- Closes the open side of an office sideboard: holds up the top and one end of a fixed shelf for binders. Its outside is in full view.
- Measure from the finished lower front corner of the inner face, y back, z up. Front, rear and lower edges get 1 mm strips.
- Three panels butt on the inner face with 8 mm dowels standing 12 proud and bolts with 11 mm of wood thread:
  - floor, centred at z 9: dowels y 37, 403; bolts y 101, 339;
  - shelf, centred at z 351: same y positions;
  - back, centred at y 431 and ending at y 440: dowels z 55, 665; bolts z 119, 601.
- The top lies at z 702. 9 mm outside the inner face it has dowels reaching 18 down at y 37, 403, and bolts for 15 mm cams, 34 down, at y 101, 339.
- Steel foot plates support it from below, 13 mm in from the inner face, at y 50–90 and 350–390.
- Worst load 625 N downward. Yearly need: 200.

The outside shows, so no hole may break through it. An 18 mm melamine-faced MDF board gives enough depth: the 12 mm dowel holes leave 6 mm, and the 13.5 mm cam bores leave 4.5. Half its thickness is also the 9 mm line on which the top's fittings stand.

The board is routed to 438 × 701 mm, one strip short at the front, rear and bottom. The same set-up drills the inner face with six 8 mm dowel holes, six 3 mm bolt pilots and two 15 mm cam bores near the top. Four 8 mm holes follow in the top edge on a horizontal borer, 20 deep for the dowels and 34 for the bolts, which end in the cam bores.

The lower edge stays solid where the steel plates bear. The load there is only 625/(2 × 13 × 40) = 0.6 MPa.

The model, in OpenSCAD:

```openscad
/*
Right end, without its strips.

The origin is the middle of the bare board: 9 mm outside the inner face, at y 220 and z 351.5 from the brief's corner.
x points outward. Heights in the constants and in seam_points count from the office floor, 30 mm below that corner.
*/

$fn = 96;
EPS = 0.01;

DEPTH = 460;
HEIGHT = 750;
BOARD = 18;
BAND = 1;
FOOT_H = 30;
BUMPER_H = 2;
CASE_D = DEPTH - BOARD - BUMPER_H;
FLOOR = FOOT_H + BOARD;
CEILING = HEIGHT - BOARD;
MID_Z = (FOOT_H + CEILING) / 2;
BACK_Y = CASE_D - BOARD;  // front face of the back, which stands between the ends
ROW_PITCH = 32;
ROW_FRONT = 37;
CAM_D = 15;
CAM_DEPTH = 13.5;
CAM_EDGE = 34;
PIN_HOLE = 8;
PIN_PILOT = 3;
PIN_PILOT_DEPTH = 12;
DOWEL_HOLE = 8;
DOWEL_IN_FACE = 12;
DOWEL_IN_EDGE = 20;
DOWEL_TO_CAM = 2 * ROW_PITCH;

// The board without its bands
END_D = CASE_D - 2 * BAND;
END_H = CEILING - FOOT_H - BAND;
CENTRE_Y = CASE_D / 2;
CENTRE_Z = (FOOT_H + BAND + CEILING) / 2;

// Two places, each the same distance in from an end of the seam.
function pair(low, high, inset) = [low + inset, high - inset];

// Places on the inside face, as [y, z] in the cabinet, for the bottom, the shelf and the back.
function seam_points(inset) =
    let (
        bottom_z = (FOOT_H + FLOOR) / 2,
        back_y = (BACK_Y + CASE_D) / 2,
        level = [for (z = [bottom_z, MID_Z], y = pair(0, CASE_D, inset)) [y, z]],
        upright = [for (z = pair(FLOOR, CEILING, inset)) [back_y, z]]
    )
    concat(level, upright);

// Holes that go up from z = 0.
module drill(points, diameter, depth) {
    for (p = points)
        translate([p[0], p[1], -EPS])
            cylinder(h = depth + EPS, d = diameter);
}

// Lays [y, z] places in the cabinet on the inside face, with holes going outward.
module inside_face() {
    translate([-BOARD / 2, -CENTRE_Y, -CENTRE_Z])
        rotate([90, 0, 90])
            children();
}

// Lays [x, y] places on the top edge, with holes going down.
module top_edge() {
    translate([0, -CENTRE_Y, END_H / 2])
        mirror([0, 0, 1])
            children();
}

PIN_INSET = ROW_FRONT + DOWEL_TO_CAM;
pins = pair(0, CASE_D, PIN_INSET);
dowels = pair(0, CASE_D, ROW_FRONT);

difference() {
    cube([BOARD, END_D, END_H], center = true);

    // bottom, shelf and back butt on the inside face
    inside_face() {
        drill(seam_points(PIN_INSET), PIN_PILOT, PIN_PILOT_DEPTH);
        drill(seam_points(ROW_FRONT), DOWEL_HOLE, DOWEL_IN_FACE);
    }

    // the top edge butts on the top
    inside_face()
        drill([for (y = pins) [y, CEILING - CAM_EDGE]], CAM_D, CAM_DEPTH);
    top_edge() {
        drill([for (y = pins) [0, y]], PIN_HOLE, CAM_EDGE);
        drill([for (y = dowels) [0, y]], DOWEL_HOLE, DOWEL_IN_EDGE);
    }
}
```
